- Job: hold the outer ring of a motor's front ball bearing against its shoulder, so that the shaft is located both ways.
- Datum: shaft axis and the bearing's rear face, z = 0, with z rearward.
- Bearing 6206: outer ring 62 mm outside, about 54 mm inside its shoulder. Its width may be up to 0.12 mm under nominal.
- Housing face round the bearing: z = -0.2, with three M4 threads on a 36 mm radius, 120° apart.
- Load: 343 N pushing the bearing rearward.
- The shaft is 19 mm in radius here. Other turning parts start at z = 3 inside a 31 mm radius, and at z = 5 outside it. Fixed winding parts begin at a 41 mm radius.
- Clean, dry interior up to about 100 °C.
- 20,000 a year.

The load is small, 343 / 3 = 114 N a screw, and the space behind the bearing is shallow. A flat ring does the job, and at this volume it is pierced and blanked from 2 mm DC01 steel, then tumbled and zinc plated.

The bore is 54 mm, so the ring covers the bearing's outer ring and stays off its seal and inner ring. The outside is 80.6 mm. That leaves about 2 mm of metal beyond the 4.5 mm screw holes and 0.7 mm to the winding.

The bearing stands 0.2 mm proud of the housing, so the flat plate clamps the ring before it touches the housing. A bearing 0.12 mm narrow is still nipped. At 2 mm thick, the plate leaves 1 mm to the turning parts, and low button heads fit behind it.

The part in OpenSCAD (millimetres):

```openscad
// Bearing keeper.

$fn = 192;

CLEAR_M4 = 4.5;  // clearance hole for M4
KEEPER_IN = 27;
KEEPER_OUT = 40.3;
KEEPER_T = 2;
KEEPER_SCREW_R = 36;
THIRDS = [30, 150, 270];

module annulus(inner, outer) {
    difference() {
        circle(outer);
        circle(inner);
    }
}

module keeper() {
    linear_extrude(KEEPER_T)
        difference() {
            annulus(KEEPER_IN, KEEPER_OUT);
            for (a = THIRDS)
                rotate(a)
                    translate([KEEPER_SCREW_R, 0])
                        circle(d = CLEAR_M4);
        }
}

keeper();
```
